- Holds the end of a sheet-metal rail cover to the end plate of a robot track.
- Datum: where the end plate's inner face meets the cover's underside, midway between the screws.
- End plate: two tapped M6 holes, 26 mm down and 13 mm either side.
- Cover: 2 mm sheet, with two M5 screws from above, 16 mm from the end plate and 13 mm either side.
- A round buffer and its striker, up to 72 mm in diameter, work beside it. Their centre is 64 mm to one side and 48 mm down.
- Load: someone leaning on the cover's end, 500 N.
- Nobody can hold a nut under the cover once it is on.
- 160 a year.

Two faces at right angles, each with two screws, ask for a plain angle. I fold it from 6 mm S235, 50 mm wide, with a 38 mm leg on the end plate and a 30 mm leg under the cover.

The thickness is there for the threads. The M5 screws come from above with no nut, so the upper leg is tapped, and 6 mm gives more than one diameter. Strength follows easily: at worst the cover bears on the leg's free edge, and 500 N at 30 mm on a 50 × 6 section is 15,000 / 300 = 50 MPa.

The width leaves 3 mm beside the striker. The leg on the end plate has 6.6 mm clearance holes for M6.

The upper holes end only 1.5 mm from the start of the bend, and folding would pull them oval. So the blank is laser-cut and folded first, and the holes are drilled afterwards.

The part in build123d (millimetres):

```python
"""Cover bracket."""

import math
from build123d import *

CLEAR = {4: 4.5, 5: 5.5, 6: 6.6, 8: 9, 10: 11, 12: 13.5, 16: 18, 20: 22}  # clearance holes, ISO 273 medium except for M16 (17.5 there)
SHEET_T = 2
HEAVY_T = 6
COVER_TOP = 440
TOP_SCREW_XS = (444, 470)
TOP_SCREW_Y = 16
STRAP_X = sum(TOP_SCREW_XS) / 2
STRAP_W = 50
COVER_BRACKET = [(3, -38), (3, -3), (30, -3)]
COVER_BRACKET_Z = 412


def bore(places, d, depth, way=(0, 0, 1)):
    """Holes of that depth, whose mouths lie at the places and open along the way."""
    return [Solid.make_cylinder(d / 2, depth, Plane(p, z_dir=-Vector(way))) for p in places]


def folded(line, t):
    """Section in XZ of a sheet t thick along a mid-line with sharp corners; the inner radius is t."""
    points = [Vector(p) for p in line]
    normals = [Vector(a.Y - b.Y, b.X - a.X).normalized() for a, b in zip(points, points[1:])]
    shifts = [normals[0], *((a + b) / (1 + a.dot(b)) for a, b in zip(normals, normals[1:])), normals[-1]]
    with BuildSketch(Plane.XZ) as section:
        Polygon(*[p - s * t / 2 for p, s in zip(points, shifts)], *[p + s * t / 2 for p, s in zip(points, shifts)][::-1], align=None)
        for p, shift, before, after in zip(points[1:], shifts[1:], normals, normals[1:]):
            inward = shift * math.copysign(t / 2, before.cross(after).Z)
            fillet(section.vertices().sort_by_distance(p + inward)[0], t)
            fillet(section.vertices().sort_by_distance(p - inward)[0], 2 * t)
    return section.sketch


with BuildPart() as bracket:
    extrude(folded(COVER_BRACKET, HEAVY_T), amount=STRAP_W / 2, both=True)
    add(bore([(TOP_SCREW_Y, x - STRAP_X, 0) for x in TOP_SCREW_XS], 5, HEAVY_T), mode=Mode.SUBTRACT)
    add(bore([(HEAVY_T, x - STRAP_X, COVER_BRACKET_Z - COVER_TOP + SHEET_T) for x in TOP_SCREW_XS], CLEAR[6], HEAVY_T, (1, 0, 0)), mode=Mode.SUBTRACT)

result = bracket.part
```
